Carries 400 A, continuously, from the top busbar to a fuse contact in a 600 V holder. Measure from the pole's centre plane, the bar's middle height and the bar's front face.

- The bar is 30 mm wide. A clamp centred 31.5 mm to one side presses conductor and bar together with up to 7.2 kN, through a plate 26 x 29 mm.
- That plate is held by an M4 countersunk screw from the bar's side, 6 mm below the middle, or above it if the clamp is turned over.
- Fuse stud M8, 18.5 mm up. The contact face is 136 mm in front of the bar and backed by a support with a seat 32.5 mm wide. A countersunk 4.2 mm screw holds it 13 mm below the stud.
- The way back from the contact is centred 27 mm above the stud.
- A moulded floor has its front face 32 mm before the bar, open up to 27 mm above the bar's middle. The opening reaches 36.4 mm to the clamp's side and 24.9 mm to the other.
- No brazing or welding.
- 4,000 a year.

With no brazing, foot, riser and contact pad have to be one piece of copper. I take strip 32 x 5 mm: 400 A / 160 mm² = 2.5 A/mm². The foot reaches 44.5 mm to one side to lie under the clamp, so the blank is L-shaped. At 4,000 a year I laser-cut it and need no blanking tool.

Four bends, each with an inside radius of 5 mm, one thickness, take it from the pad back to the floor, a short way down, and through the opening onto the bar. The foot is 60.5 mm wide with the strip and the opening 61.3 mm, so the piece goes in 8.5 mm off centre, away from the clamp's side, and slides across once the foot is behind the floor. A 3 mm relief beside the last bend keeps the foot's ear from tearing or lifting there.

The foot is 29.6 mm high, just within the bar. Two countersunk holes at ±6 mm let the clamp's plate go on either way up, with the screw heads below the contact face. Pad and foot get 5 microns of silver, so the joints stay good in service.

CAD program (CadQuery, mm):

```python
"""Short line track. From the foot on its busbar to the upper fuse pad.

x = 0 is the pole's centre plane, with the clamp on the +x side; y runs to the rear and z up.
The bar's front face is at y = 127, and its middle height at z = 280.
"""

import cadquery as cq

SIDES = (-1, 1)
MID = 220
FLOOR = 95
FACE_Z = 232
BOLT_PITCH = 133
BOLTS = (FACE_Z - BOLT_PITCH / 2, FACE_Z + BOLT_PITCH / 2)
BOLT_HOLE = 8.5
BAR_Y = 127
BAR_PITCH = 60
BARS = (MID + BAR_PITCH, MID, MID - BAR_PITCH)
TRACK_W, TRACK_T, TRACK_R = 32, 5, 5
PAD_Y, PAD_END, RISER, PAD_SCREW, SUNK_HOLE, SUNK_D = -9, 20, 27, 13, 4.5, 9.4
LINE_RISER = BOLTS[1] + RISER
JOGGLE = 19.5
FOOT_HALF = 14.8
FOOT_R = 2
RELIEF = 3
CLAMP_X = 31.5
CLAMP_W = 26
THRUST_SCREW = -6


def front(y):
    """Workplane in x and z; it extrudes toward the front."""
    return cq.Workplane("XZ", origin=(0, y, 0))


def round_bends(body, radius, corners):
    """Round the edges across the track at these places in y and z."""
    edges = [body.edges(cq.selectors.NearestToPointSelector((0, y, z))).val() for y, z in corners]
    return body.newObject(edges).fillet(radius)


def strip(outer, inner):
    """A length of track, from the corners of its two faces in y and z."""
    return (
        cq.Workplane("YZ")
        .polyline(outer + inner[::-1])
        .close()
        .extrude(TRACK_W / 2, both=True)
    )


def foot(z):
    """The foot for a bar up to 30 wide, with a relief beside the bend."""
    end = CLAMP_X + CLAMP_W / 2
    relief = TRACK_W / 2 + RELIEF
    return (
        front(BAR_Y)
        .polyline([
            (0, z - FOOT_HALF),
            (end, z - FOOT_HALF),
            (end, z + FOOT_HALF),
            (relief, z + FOOT_HALF),
            (relief, z + FOOT_HALF - RELIEF),
            (0, z + FOOT_HALF - RELIEF),
        ])
        .close()
        .extrude(TRACK_T)
        .edges("|Y and >X")
        .fillet(FOOT_R)
    )


pole = 0

bar, t = BARS[pole], TRACK_T / 2
step = bar + JOGGLE
outer = [
    (PAD_Y, BOLTS[1] - PAD_END),
    (PAD_Y, LINE_RISER + t),
    (FLOOR, LINE_RISER + t),
    (FLOOR, step + t),
    (BAR_Y, step + t),
    (BAR_Y, bar - FOOT_HALF),
]
inner = [
    (PAD_Y + TRACK_T, BOLTS[1] - PAD_END),
    (PAD_Y + TRACK_T, LINE_RISER - t),
    (FLOOR - TRACK_T, LINE_RISER - t),
    (FLOOR - TRACK_T, step - t),
    (BAR_Y - TRACK_T, step - t),
    (BAR_Y - TRACK_T, bar - FOOT_HALF),
]

track = strip(outer, inner)
track = round_bends(track, TRACK_R, [inner[1], inner[2], outer[3], inner[4]])
track = round_bends(track, TRACK_R + TRACK_T, [outer[1], outer[2], inner[3], outer[4]])
track = track.union(foot(bar))

# For the fuse's bolt, and for the screw into the pedestal.
track = (
    track.copyWorkplane(front(PAD_Y))
    .pushPoints([(0, BOLTS[1])])
    .hole(BOLT_HOLE, TRACK_T)
    .copyWorkplane(front(PAD_Y))
    .pushPoints([(0, BOLTS[1] - PAD_SCREW)])
    .cskHole(SUNK_HOLE, SUNK_D, 90, TRACK_T)
)

# the thrust plate goes on either way up
track = (
    track.copyWorkplane(cq.Workplane("ZX", origin=(0, BAR_Y, 0)))
    .pushPoints([(bar + s * THRUST_SCREW, CLAMP_X) for s in SIDES])
    .cskHole(SUNK_HOLE, SUNK_D, 90, TRACK_T)
)

result = track
```
